Drive a 180-tooth bronze gear, module 0.4 and 20° pressure angle, throated to a radius of 3.6 mm, from an axis 40 mm away. One turn moves it one tooth, and it must not drive back at a friction coefficient of 0.08. A spring presses the shaft toward the gear with 17 N at the mesh, and follows the wear. Measured along the shaft from the gear's centre, two bearings of 4 mm bore and 4 mm width sit against shoulders at -19.5 and 12.5; their inner rings are Ø5.6 outside. The shaft enters from the front through a 9 mm bore. A coupling of 4 mm bore with a set screw grips it in front of a plug that ends at -30.3. Thrust is 28 N either way, at up to 1,200 rpm, greased. The shop has no thread grinder, and 300 are needed a year.

With one start and module 0.4, the lead is 1.257. A pitch diameter of 8 gives a lead angle of 2.9°, below the friction angle of atan(0.08/cos 20°) = 4.9°, so the gear can't drive it. The thread is 8.6 outside and passes the 9 mm bore.

Hardening after cutting would distort a thread that nobody here can grind. The bar therefore comes at 450 HB. The blank is turned, the journals are ground between centres, and only then is the thread cut, running on the ground journal, and lapped.

Worm and input shaft are one piece, so no joint between them adds play. The journals are 4.005 for a light press in the bearings, and the Ø5.4 collars touch only the inner rings. The root of 6.8 leaves 0.2 over the gear's tips. The shaft ends at -38, with a flat 6 long and 0.4 deep for the set screw.

The model, in CadQuery:

```python
"""Worm. One start, right hand, in one piece with the input shaft; a crest lies on +x at z = 0.
For want of a thread grinder the thread is cut last, running on the ground journal, in bar that comes at 450 HB, and is then lapped"""

import math
import cadquery as cq

EDGE = 0.3  # edge breaks and lead-ins
GRIP = 0.005  # oversize of the bearing seats, within k5
MODULE = 0.4
PRESSURE_ANGLE = 20
WORM_PD = 8  # a lead angle of 2.9 degrees locks itself, and the thread passes through the 9 mm bore that its bearings sit in
LEAD = math.pi * MODULE
HOB_D, THROAT_R = WORM_PD + 2.5 * MODULE, WORM_PD / 2 - MODULE  # the wheel's roots and tips are arcs about the worm's axis
TIP_ROOM = 0.2  # over the tips of both, so that the spring can follow 0.06 of wear on each flank
WORM_D, WORM_ROOT_D = HOB_D - 2 * TIP_ROOM, 2 * (THROAT_R - TIP_ROOM)
WORM_GAP = LEAD / 2 - (WORM_PD - WORM_ROOT_D) * math.tan(math.radians(PRESSURE_ANGLE))  # width of the groove at its root
WORM_L, WORM_SHANK_D, WORM_COLLAR_D = 13, 6, 5.4
SMALL_W = 4
FRONT_SHOULDER, REAR_SHOULDER = -19.5, 12.5
REAR_SEAT = REAR_SHOULDER + SMALL_W
JOURNALS = [(FRONT_SHOULDER - SMALL_W, FRONT_SHOULDER), (REAR_SHOULDER, REAR_SEAT - EDGE)]
FLAT_L, FLAT_DEPTH = 6, 0.4  # for the coupling's set screw
SHAFT_D, SHAFT_END = 4, -38
CENTRE_D = 1.6


def half_section(profile):
    """The half section of a round piece, from (diameter, z) corners."""
    return cq.Workplane("XZ").polyline([(d / 2, z) for d, z in profile]).close()


def worm_profile():
    taper, run_in = (WORM_SHANK_D - WORM_COLLAR_D) / 2, 0.6
    centre = CENTRE_D / 2 / math.tan(math.radians(30))
    return [(0, SHAFT_END + centre), (CENTRE_D, SHAFT_END), (SHAFT_D - 2 * EDGE, SHAFT_END), (SHAFT_D, SHAFT_END + EDGE), (SHAFT_D, FRONT_SHOULDER),
            (WORM_COLLAR_D, FRONT_SHOULDER), (WORM_COLLAR_D, FRONT_SHOULDER + 0.5), (WORM_SHANK_D, FRONT_SHOULDER + 0.5 + taper), (WORM_SHANK_D, -WORM_L / 2),
            (WORM_ROOT_D - 0.4, -WORM_L / 2), (WORM_D, -WORM_L / 2 + run_in), (WORM_D, WORM_L / 2 - run_in), (WORM_ROOT_D - 0.4, WORM_L / 2),
            (WORM_SHANK_D, WORM_L / 2), (WORM_SHANK_D, REAR_SHOULDER - 0.5 - taper), (WORM_COLLAR_D, REAR_SHOULDER - 0.5), (WORM_COLLAR_D, REAR_SHOULDER),
            (SHAFT_D, REAR_SHOULDER), (SHAFT_D, REAR_SEAT - EDGE), (SHAFT_D - 2 * EDGE, REAR_SEAT), (CENTRE_D, REAR_SEAT), (0, REAR_SEAT - centre)]


outside = WORM_D + 0.2
mouth = WORM_GAP + (outside - WORM_ROOT_D) * math.tan(math.radians(PRESSURE_ANGLE))
section = half_section([(WORM_ROOT_D, -WORM_GAP / 2), (outside, -mouth / 2), (outside, mouth / 2), (WORM_ROOT_D, WORM_GAP / 2)])
helix = cq.Wire.makeHelix(LEAD, LEAD, WORM_PD / 2)
one_turn = section.sweep(cq.Workplane(obj=helix), isFrenet=True).rotate((0, 0, 0), (0, 0, 1), 90)
turns = math.ceil(WORM_L / 2 / LEAD) + 1

worm = half_section(worm_profile()).revolve(360, (0, 0), (0, 1))
for low, high in JOURNALS:
    seat = half_section([(CENTRE_D, low), (SHAFT_D + GRIP, low), (SHAFT_D + GRIP, high), (CENTRE_D, high)])
    worm = worm.union(seat.revolve(360, (0, 0), (0, 1)))
for k in range(-turns, turns):
    worm = worm.cut(one_turn.translate((0, 0, (k - 0.25) * LEAD)))
flat = (
    cq.Workplane("XY", origin=(0, SHAFT_D / 2 - FLAT_DEPTH, SHAFT_END))
    .box(SHAFT_D, 1, FLAT_L, centered=(True, False, False))
)
worm = worm.cut(flat)

result = worm
```
